The top trim of a round robot vacuum cleaner gives it its colour and covers the screws, and service staff pull it off by hand. Heights are from the cover's flat top, positions from the robot's centre. Supporting ribs end at +2 mm. The screws' heads are 4.2 mm wide and 1.8 mm high; two are centred 95 mm behind the robot's centre and 114.5 mm to either side, the others within 143.5 mm of it. A bezel 127.2 mm wide, its top at +2.5 mm, runs back to 66 mm behind the centre with 45 mm corners; ahead of it a handle 126.8 mm wide reaches the front edge. A rim of 154 mm inner radius, crest at +5 mm, surrounds the trim, and its front half moves back 5 mm. At the rear a finger presses down a 74 mm wide key in that rim. The cover has six slots 9 mm wide, on each side 56° and 12° ahead of the sideways axis and 36° behind it. Their outer walls stand at 148.15 mm radius and end 7.5 mm below the datum. We need 300,000 a year.

A radius of 148 mm leaves 6 mm to the rim, and 1 mm when its front half is pushed in. The plate is 3 mm thick and open at the front for bezel and handle. I mould it in PC-ABS, which is tough enough for snap hooks and takes metallic paint.

Six hooks, 8 mm wide, enter the slots. Each is 1.2 mm thick at the root and bends 0.6 mm to pass the wall, a strain of 1.5 × 1.2 × 0.6 / 8.45² = 1.5%. Their holding faces slope at 45°, so a firm pull frees the trim.

A sloping border leads from the bezel up to the face. At its foot only 0.5 mm would remain above the ribs' level, so the underside is 1.8 mm lower there. The same thickening backs a 2.8 mm deep scoop that lets a finger reach the rear key.

The edge reaches down to +0.2 mm from 146.2 mm radius outward, and the heads of the two rear screws, at 148.8 mm radius, start at 146.7 mm. They stand 1.6 mm too high for a plain round edge to seat, and would stick out 2.9 mm beyond it. So the edge has a notch 6 mm wide over each of the two, up to +2 mm, and above it a round ear, 10 mm across and 1.9 mm thick, bulges out to 151.5 mm radius and covers the head. That leaves 2.5 mm to the rim, whose rear half stands still.

CAD program (CadQuery, mm):

```python
"""Faceplate. z = 0 is the floor, 77 below the cover's flat top; the front is -y."""

import math
import cadquery as cq

DRAFT = 0.6  # degrees, on moulded walls over 3 high
FACE_R, FACE_TOP, FACE_UNDER, COVE, COVE_END = 148, 82, 79, 11, -111
CONSOLE_X, CONSOLE_FRONT, CONSOLE_REAR, CONSOLE_CORNER, CONSOLE_TOP = 63.6, -95, 66, 45, 79.5
COVER_TOP = 77
HOOK_ANGLES, HOOK_Z, HOOK_BARB = (-56, -12, 36), 69.5, 0.75  # faceplate hooks
TALL_SCREW = (114.5, 95)  # the cover's rear screw, under the faceplate's edge; its twin is at -x


def polar(r, angle):
    return (r * math.cos(math.radians(angle)), r * math.sin(math.radians(angle)))


def poly(*corners):
    """A polygon; a corner (x, y, r) is rounded."""
    sketch = cq.Sketch().polygon([c[:2] for c in corners + corners[:1]])
    for x, y, r in (c for c in corners if len(c) > 2):
        sketch = sketch.vertices(cq.selectors.NearestToPointSelector((x, y, 0))).fillet(r).reset()
    return sketch


def evenly(*corners):
    """A polygon from its half on the +x side."""
    return poly(*corners, *[(-c[0], *c[1:]) for c in corners[::-1]])


def blend(*levels):
    """A ruled loft through (sketch, z) levels."""
    sketches = [s.moved(cq.Location((0, 0, z))) for s, z in levels]
    return cq.Workplane("XY").placeSketch(*sketches).loft(ruled=True)


HOOK_RAMP = [(FACE_R + HOOK_BARB, HOOK_Z - 0.6), (FACE_R + 0.08, HOOK_Z + 0.07)]


def console_outline(more=0, front=CONSOLE_FRONT, r=0):
    return evenly((CONSOLE_X + more, front, r) if r else (CONSOLE_X + more, front), (CONSOLE_X + more, CONSOLE_REAR + more, CONSOLE_CORNER + more))


low = COVER_TOP + 0.2
hook = [(FACE_R - 1.2, low), (FACE_R - 0.9, HOOK_Z - 2.4), (FACE_R - 0.1, HOOK_Z - 2.4), (FACE_R + HOOK_BARB, HOOK_Z - 0.9), *HOOK_RAMP, (FACE_R, low)]

profile = poly((0, FACE_UNDER), (FACE_R - 1.9, FACE_UNDER), (FACE_R - 1.8, low), (FACE_R, low), (FACE_R - 0.05, FACE_TOP - 0.9, 0.8), (FACE_R - 14, FACE_TOP, 100), (0, FACE_TOP))
part = cq.Workplane("XZ").placeSketch(profile).revolve(360, (0, 0), (0, 1))

under = cq.Workplane("XY", origin=(0, 0, low))
thick = (
    under.placeSketch(console_outline(COVE, -160)).extrude(FACE_UNDER - low)
    .union(under.center(0, 149).rect(76, 22).extrude(FACE_UNDER - low))
    .intersect(under.circle(FACE_R - 1).extrude(FACE_UNDER - low))
)
part = part.union(thick)

part = part.cut(blend((console_outline(1, COVE_END + 6, 0.5), CONSOLE_TOP), (console_outline(COVE - 4, COVE_END + 2, 4), CONSOLE_TOP + 0.8),
                      (console_outline(COVE + 0.6, COVE_END, 7), FACE_TOP + 0.2)))  # coved border
part = part.cut(
    cq.Workplane("XY", origin=(0, 0, FACE_TOP + 1))
    .placeSketch(console_outline(0.4, -160))
    .extrude(low - 1 - (FACE_TOP + 1), taper=DRAFT)
)
part = part.cut(blend((evenly((26, 145, 2), (46, 160, 2)), FACE_TOP - 2.8), (evenly((27, 138, 6), (59, 162, 2)), FACE_TOP + 0.2)))  # finger scoop at the release

# snap hooks that let go when it is pulled
snap = (
    cq.Workplane("XZ").polyline(hook).close().revolve(4, (0, 0), (0, 1))
    .rotate((0, 0, 0), (0, 0, 1), -2)
    .intersect(cq.Workplane("XY", origin=(FACE_R, 0, low)).rect(6, 8).extrude(HOOK_Z - 3 - low, taper=DRAFT))
)
for angle in HOOK_ANGLES:
    for a in (angle, 180 - angle):
        part = part.union(snap.rotate((0, 0, 0), (0, 0, 1), a))

# a notch over each rear screw's head, and an ear that covers it
notch = cq.Workplane("XY", origin=(FACE_R, 0, low - 1)).rect(6, 6).extrude(FACE_UNDER - low + 1)
for x in (TALL_SCREW[0], -TALL_SCREW[0]):
    a = math.degrees(math.atan2(TALL_SCREW[1], x))
    part = part.cut(notch.rotate((0, 0, 0), (0, 0, 1), a))
    ear = (
        cq.Workplane("XY", origin=(*polar(FACE_R - 1.5, a), FACE_UNDER))
        .circle(5).extrude(FACE_TOP - 1.1 - FACE_UNDER)
        .faces(">Z").edges().fillet(0.8)
    )
    part = part.union(ear)

result = part
```
